A ground steel rod, 34.92 mm in diameter, slides through a collar on a manipulator leg. While its lock is open it should not rattle in its bushes. Three springs around the rod steady it, and each needs something between itself and the steel.
- Each sits in a radial hole of 5 mm diameter. The plain part of the hole is 5.25 mm long; an M6 thread follows outward.
- The spring behind it is 4.8 mm in diameter and pushes with 48 N.
- The rod must not be scratched, and must still slide easily by hand drive.
- Lithium grease is present.
- It holds no load when the leg is locked.
- Nine a year.

Acetal slides on ground steel without marking it, and grease does it no harm. The piece is a plain pin parted from acetal rod.

At 4.9 mm diameter it moves freely in the 5 mm hole. It is 5 mm long, so it fills nearly all of the plain hole and is guided there, clear of the thread. The ends have 0.3 mm chamfers.

The end toward the rod stays flat. On a 35 mm rod its edges stand off by less than 0.2 mm, and it beds in as it wears. Once bedded, 48 N on the 14.5 mm² inside the chamfer is 3.3 MPa, mild for acetal. A hollowed end would have to be kept from turning in its hole, for no gain.

CAD program (OpenSCAD, mm):

```openscad
// Drag pad. A spring presses it on the rod; the three keep the rod from shaking in its bushes while the lock is open

$fn = 96;

EDGE = 0.3;  // lead-in chamfer
PAD_D = 4.9;
DRAG_PAD_L = 5;

module drag_pad() {
    r = PAD_D / 2;
    rotate_extrude()
        polygon([
            [0, 0],
            [r - EDGE, 0],
            [r, EDGE],
            [r, DRAG_PAD_L - EDGE],
            [r - EDGE, DRAG_PAD_L],
            [0, DRAG_PAD_L]
        ]);
}

drag_pad();
```
